Cooling air blows rearward through an engine's barrel fins and escapes on the exhaust side. Keep it between the fins, and turn it in behind the barrel. 300 a year; hot, with vibration.

Datum: z along the bore from the crankshaft, y forward, and distances out from the bore's axis. The fins reach 40 out, z 63 to 135, y −54 to 43; their rear corners are cut at 45° from y = −40. The exhaust boss ends 41 out, with a 16 mm port at z 101 and M5 threads at y ±22. The exhaust flange bolts up there and covers y −29 to 29. In front of it the fan's shroud has its inner wall 54, 60, 53 and 47.5 out at z 66, 86, 134 and 142; close that gap too. The head's sand-cast base reaches 40.7 out from z 136 to 145, and the head's own side cover begins at z 147.5.

One folded sheet can do all three jobs. It lies on the exhaust boss, 41 mm out and 1 mm off the fins, and is clamped under the exhaust flange, so it needs no screws of its own: only a 16 mm port hole and two of 5.5 mm. It runs from z 56 to 146, past the fins at both ends and up to the head's cover. It passes the head's base with only 0.3 mm to spare, less than a sand casting may vary: file the head's side back to 40 mm out, from its face up to z 147, or the two will rattle. That leaves 1 mm, as at the fins.

At the rear, from y = −41, a 19 mm flap is bent in by 45°. It follows the fins' cut corners and turns the air in behind the barrel.

At the front a ledge is bent out by 90°. Its front face is at y = 34, so it clears the end of the exhaust flange by 4 mm. Its edge follows the shroud's wall and stays about 2 mm short of it, so the two don't rattle.

There is no load but air and shaking, so 1 mm DC01 is enough. It stands the heat beside the exhaust, and laser and brake need no tooling.

CAD program (CadQuery, mm):

```python
"""Exhaust cheek. X is the brief's z and Y its y; Z points out from the sheet's inner face, which lies 41 from the bore's axis."""

import math
import cadquery as cq


def sin(a):
    return math.sin(math.radians(a))


def cos(a):
    return math.cos(math.radians(a))


def polar(r, angle, about=(0, 0)):
    return about[0] + r * cos(angle), about[1] + r * sin(angle)


def allowance(angle, radius, t):
    return math.radians(abs(angle)) * (radius + BEND_K * t)


BEND_K = 0.38
FIN_REAR = -54
FIN_CORNER = 14
EXHAUST_Z = 101
EXHAUST_SCREW = 22
CHEEK_SHEET, CHEEK_ZS, CHEEK_FLAP = 1, (56, 146), 19
EXHAUST_LEDGE = (34, [(66, 10), (86, 16.5), (134, 9), (142, 3)])

t = CHEEK_SHEET
radius = CHEEK_SHEET
ledge_y, ledge = EXHAUST_LEDGE
front_half = allowance(90, radius, t) / 2
rear_half = allowance(45, radius, t) / 2
front = ledge_y - 2 * t + front_half
rear = FIN_REAR + FIN_CORNER - 1

# Plate with the rear flap folded down by 45 degrees
axis = (rear + rear_half, -radius)
inner, outer = polar(radius, 135, axis), polar(radius + t, 135, axis)
flap = CHEEK_FLAP - rear_half
plate = (
    cq.Workplane("YZ", origin=(CHEEK_ZS[0], 0, 0))
    .moveTo(front - 5, 0)
    .lineTo(axis[0], 0)
    .threePointArc(polar(radius, 112.5, axis), inner)
    .lineTo(*polar(flap, 225, inner))
    .lineTo(*polar(flap, 225, outer))
    .lineTo(*outer)
    .threePointArc(polar(radius + t, 112.5, axis), (axis[0], t))
    .lineTo(front - 5, t)
    .close()
    .extrude(CHEEK_ZS[1] - CHEEK_ZS[0])
    .edges("|Z")
    .fillet(2)
    .edges(cq.selectors.ParallelDirSelector(cq.Vector(0, -1, 1)))
    .fillet(2)
)

# Front bend, folded up by 90 degrees
low, high = ledge[0][0], ledge[-1][0]
axis = (front - front_half, t + radius)
bend = (
    cq.Workplane("YZ", origin=(low, 0, 0))
    .moveTo(front - 6, 0)
    .lineTo(axis[0], 0)
    .threePointArc(polar(radius + t, -45, axis), polar(radius + t, 0, axis))
    .lineTo(*polar(radius, 0, axis))
    .threePointArc(polar(radius, -45, axis), (axis[0], t))
    .lineTo(front - 6, t)
    .close()
    .extrude(high - low)
)

# Upright ledge
corners = [(z, axis[1] + 0.1 + out - front_half) for z, out in ledge]
upright = (
    cq.Workplane("XZ", origin=(0, ledge_y, 0))
    .polyline([(low, axis[1]), *corners, (high, axis[1])])
    .close()
    .extrude(t)
)

# Port and screw holes
result = (
    plate.union(bend)
    .union(upright)
    .copyWorkplane(cq.Workplane("XY", origin=(0, 0, t)))
    .pushPoints([(EXHAUST_Z, 0)])
    .hole(16, t)
    .pushPoints([(EXHAUST_Z, s * EXHAUST_SCREW) for s in (-1, 1)])
    .hole(5.5, t)
)
```
